Design the upper end of a knee damper, for 400 legs a year. It turns on a 10 mm pin in a 12 mm bush, 12 mm long, between two ears 13 mm apart. From the pin's axis downward: the damper rod's 10 mm shoulder, with a 0.4 mm chamfer, meets it at 19.6 mm, and an M6 × 0.75 end goes 7.2 mm further in. A 4 mm spindle crosses from back to front at 10 mm, over the rod's end, where its cam presses a pushrod in the rod. The spindle ends 5.3 mm ahead of the axis and is kept by a 1.5 mm cross pin, 3.2 mm ahead of the axis and 2.05 mm above the spindle's own. Its disc turns against this part 10 mm behind the axis, and two sprung 2 mm balls, 3.9 mm either side, click into it. The rod pushes with up to 5.7 kN.

Everything here has to fit in a 13 mm gap, so the eye is a flat piece 12 mm wide, milled from 7075-T6.

Round the bush it has a radius of 10 mm, which leaves 4 mm of metal. The back runs straight down from there, so the spindle's disc has a flat face to turn on. The shank is 14 mm deep at its foot, which covers the rod's shoulder. The rod's push enters there, at 5,700 N / 37.5 mm² = 152 MPa, and not through the thread.

The spindle's hole is blind at the front and lies 2 mm below the bush. It opens into the rod's threaded hole, so the cam reaches the pushrod. With the two ball pockets this is the smallest section that the push crosses: about 110 mm² remain, and 5.7 kN give 52 MPa. The ball pockets are 2.05 mm, bored from the back, and stop 3.2 mm behind the axis to seat their springs.

The part in build123d (millimetres):

```python
"""Rod eye."""

import math
from build123d import *

LEAD = 0.4
BUSH_D = 12
EAR_R = 10
EYE_THREAD = 6
ROD_PITCH = 0.75
EYE_W, EYE_SHANK, EYE_DROP, EYE_FACE, EYE_FILLET, EYE_TAP, EYE_DRILL = 12, 14, 19.6, 16, 4, 8.3, 9.6
SELECTOR_DROP = 10
SELECTOR_D = 4
SELECTOR_END = -5.3
KEEPER_D = 1.5
KEEPER_AT = (-3.2, 2.05)
DETENT_X = 3.9
DETENT_BORE = 2.05
DETENT_FLOOR = 3.2


def hole(at, along, *steps, lead=0.0):
    """The room of a stepped hole: (diameter, depth) for each step, and a chamfer at its mouth."""
    with BuildPart(Plane(at, z_dir=along)) as room:
        for d, depth in steps:
            Cylinder(d / 2, depth, align=(Align.CENTER, Align.CENTER, Align.MIN))
        if lead:
            Cone(steps[0][0] / 2 + lead, steps[0][0] / 2, lead, align=(Align.CENTER, Align.CENTER, Align.MIN))
    return room.part


def near(vertices, *points):
    return [min(vertices, key=lambda v: math.dist((v.X, v.Y), p)) for p in points]


def seat(point, d, width):
    """A bearing seat across a piece, with a lead-in at each end."""
    return hole((-width / 2, *point), (1, 0, 0), (d, width), lead=LEAD) + hole((width / 2, *point), (-1, 0, 0), (d, width / 2), lead=LEAD)


def eye_outline():
    """In (y, z) about the pin."""
    with BuildSketch() as outline:
        Circle(EAR_R)
        Polygon((-EYE_SHANK / 2, 0), (-EYE_SHANK / 2, -EYE_DROP), (EYE_SHANK / 2, -EYE_DROP), (EAR_R, -EYE_FACE), (EAR_R, 0), align=None)
        fillet(near(outline.vertices(), (-EYE_SHANK / 2, -EYE_SHANK / 2)), EYE_FILLET)
    return outline.sketch


with BuildPart() as eye:
    extrude(Plane.YZ * eye_outline(), EYE_W / 2, both=True)
    add(seat((0, 0), BUSH_D, EYE_W), mode=Mode.SUBTRACT)
    add(hole((0, 0, -EYE_DROP), (0, 0, 1), (EYE_THREAD, EYE_TAP), (EYE_THREAD - ROD_PITCH, EYE_DRILL)), mode=Mode.SUBTRACT)
    add(hole((0, SELECTOR_END - 0.5, -SELECTOR_DROP), (0, 1, 0), (SELECTOR_D, EYE_DROP)), mode=Mode.SUBTRACT)
    add(hole((EYE_W / 2, KEEPER_AT[0], KEEPER_AT[1] - SELECTOR_DROP), (-1, 0, 0), (KEEPER_D, EYE_W)), mode=Mode.SUBTRACT)
    for x in (-DETENT_X, DETENT_X):
        add(hole((x, DETENT_FLOOR, -SELECTOR_DROP), (0, 1, 0), (DETENT_BORE, EAR_R)), mode=Mode.SUBTRACT)

result = eye.part
```
